- Carries the rotor, brake hub and encoder hub of a 750 W servo motor. 30,000 a year.
- Datum: the motor's mounting face; distances run rearward.
- Output end: 19 h6, plain, from −35 to −3 mm, where the motor's flange begins to surround it.
- Front bearing 20 × 42 × 12 at 1 to 13 mm; rear bearing 15 × 32 × 9 at 112 to 121 mm, held both ways.
- Rotor core: 22 mm bore, 20.5 to 66.5 mm, with a tongue 3.9 mm wide and 1.2 mm deep, between two pressed rings 2 mm thick. All go on from the rear.
- Brake hub: 17 mm bore, 83.5 to 95.5 mm, on a 5 × 5 × 10 key, with a retaining ring behind.
- Encoder hub: 8 mm bore, 124.55 to 133.1 mm, adjusted 0.6 mm either way.
- Loads: 390 N radial at −17.5 mm, 150 N axial rearward, 7.1 N m peak.

Everything but the front bearing goes on from the rear, so the diameters fall rearward from a 25 mm collar: 22, 19, 17, 15 and 8 mm. The collar stops the front bearing on one side and the first ring on the other.

C45 is turned, and ground on every seat. Reliefs 1.1 mm wide let the wheel reach the shoulders of both bearings and of the brake hub. Bearing seats are 0.006 mm over size, to hold the inner rings tight.

Bending peaks at the front bearing: 390 × 24.5 = 9,560 N mm, which is 13 MPa in the 19.6 mm relief. Strength is ample; the neighbours set the sizes.

The core's groove is 4 mm wide and 1.4 mm deep. Its floor lies 9.6 mm from the axis, just above the 19 mm waist, so it runs out there and the tongues slide straight in. Its front end is round, so it starts at 18.7 mm, 0.2 mm behind the collar, and is 3.98 mm wide at the core's front face. From 19 mm it would be only 3.87 mm wide there, and the 3.9 mm tongue would jam 0.06 mm short of the ring. The tail ends at 132.5 mm, 0.6 mm short of the encoder hub's floor, which leaves the hub its adjustment. Centre holes at both ends serve grinding and assembly.

CAD program (CadQuery, mm):

```python
"""Shaft. z = 0 lies in the mounting face."""

from math import radians, tan
import cadquery as cq

LEAD_IN, EDGE = 0.5, 0.3  # chamfers
FRONT_BEARING, FRONT_BEARING_AT = (20, 42, 12, 27), 1  # 6004; its outer ring floats in the motor's flange, against a spring washer
REAR_BEARING, REAR_BEARING_AT = (15, 32, 9, 20.4), 112  # 6002; it locates the rotor, next to the encoder
REAR_RING = (14.3, 1, 2.2)  # DIN 471 15
HUB_RING = (16.2, 1, 2.3)  # DIN 471 17
RING_PLAY = 0.1
SHAFT_D, SHAFT_OUT = 19, 35  # h6
CENTRE_D, RELIEF_W = 4, 1.1
SEAT_OVER = 0.006  # bearing seats are k5
COLLAR_D, CORE_SEAT_D, HUB_SEAT_D, TAIL_D, WAIST_D = 25, 22, 17, 8, 19
NOSE_AT, TAIL_AT, TAIL_END, TAIL_PLAY = -1.8, 123.5, 132.5, 0.01
GROOVE_W, GROOVE_DEPTH = 4, 1.4  # drives the rotor core
KEY_W, KEY_L, KEY_DEPTH = 5, 10, 3  # DIN 6885 A 5 x 5
STACK_AT = 20.5
SHEET = 0.5
LAYERS = 92
STACK = SHEET * LAYERS
STACK_END = STACK_AT + STACK
BALANCE_T = 2
BRAKE_SEAT_AT = REAR_BEARING_AT + REAR_BEARING[2]
HUB_AT = 83.5
HUB_L = 12


def slope(length, angle):
    return length * tan(radians(angle))


def shaft_steps():
    """Diameter, start and end of each plain step, from the front."""
    core_from, core_to = STACK_AT - BALANCE_T, STACK_END + BALANCE_T + 1
    collar_at = FRONT_BEARING_AT + FRONT_BEARING[2]
    return [(SHAFT_D, -SHAFT_OUT, NOSE_AT), (FRONT_BEARING[0] + SEAT_OVER, NOSE_AT, collar_at), (COLLAR_D, collar_at, core_from), (CORE_SEAT_D, core_from, core_to),
            (WAIST_D, core_to, HUB_AT), (HUB_SEAT_D, HUB_AT, REAR_BEARING_AT), (REAR_BEARING[0] + SEAT_OVER, REAR_BEARING_AT, TAIL_AT), (TAIL_D - TAIL_PLAY, TAIL_AT, TAIL_END)]


SHAFT_GROOVES = [(REAR_RING[0], BRAKE_SEAT_AT, REAR_RING[1] + RING_PLAY), (HUB_RING[0], HUB_AT + HUB_L, HUB_RING[1] + RING_PLAY),
                 # Reliefs for the grinding wheel
                 (FRONT_BEARING[0] - 0.4, FRONT_BEARING_AT + FRONT_BEARING[2] - RELIEF_W, RELIEF_W), (HUB_SEAT_D - 0.4, HUB_AT, RELIEF_W), (REAR_BEARING[0] - 0.4, REAR_BEARING_AT, RELIEF_W)]
KEY_AT = HUB_AT + HUB_L / 2


def shaft_outline():
    """Radius and z along the shaft; each step ends in a chamfer on the side from which its piece goes on."""
    steps, points, c = shaft_steps(), [], EDGE
    for k, (d, start, end) in enumerate(steps):
        front, rear = (LEAD_IN if k == 0 else c) * (k <= 2), c * (k >= 2)
        points += [(d / 2 - front, start), (d / 2, start + front)][not front:] + [(d / 2 - rear, end), (d / 2, end - rear)][not rear:][::-1]
    return points


_, core_from, core_to = shaft_steps()[3]
shaft = (
    cq.Workplane("XZ")
    .polyline([(0, -SHAFT_OUT + slope(CENTRE_D / 2, 60)), (CENTRE_D / 2, -SHAFT_OUT), *shaft_outline(),
               (CENTRE_D / 2, TAIL_END), (0, TAIL_END - slope(CENTRE_D / 2, 60))])
    .close()
    .revolve(360, (0, 0, 0), (0, 1, 0))
)
for d, start, width in SHAFT_GROOVES:
    shaft = shaft.cut(cq.Workplane("XY").workplane(offset=start).circle(COLLAR_D).circle(d / 2).extrude(width))

# The core's groove starts 0.2 behind the collar, so that its round end leaves room for the tongue
core_groove = (
    cq.Workplane("YZ")
    .workplane(offset=CORE_SEAT_D / 2 - GROOVE_DEPTH)
    .center(0, (core_from + core_to + GROOVE_W / 2 + 0.2) / 2)
    .slot2D(core_to - core_from + GROOVE_W / 2 - 0.2, GROOVE_W, 90)
    .extrude(5)
)
keyway = (
    cq.Workplane("YZ")
    .workplane(offset=HUB_SEAT_D / 2 - KEY_DEPTH)
    .center(0, KEY_AT)
    .slot2D(KEY_L, KEY_W, 90)
    .extrude(5)
)

result = shaft.cut(core_groove).cut(keyway)
```
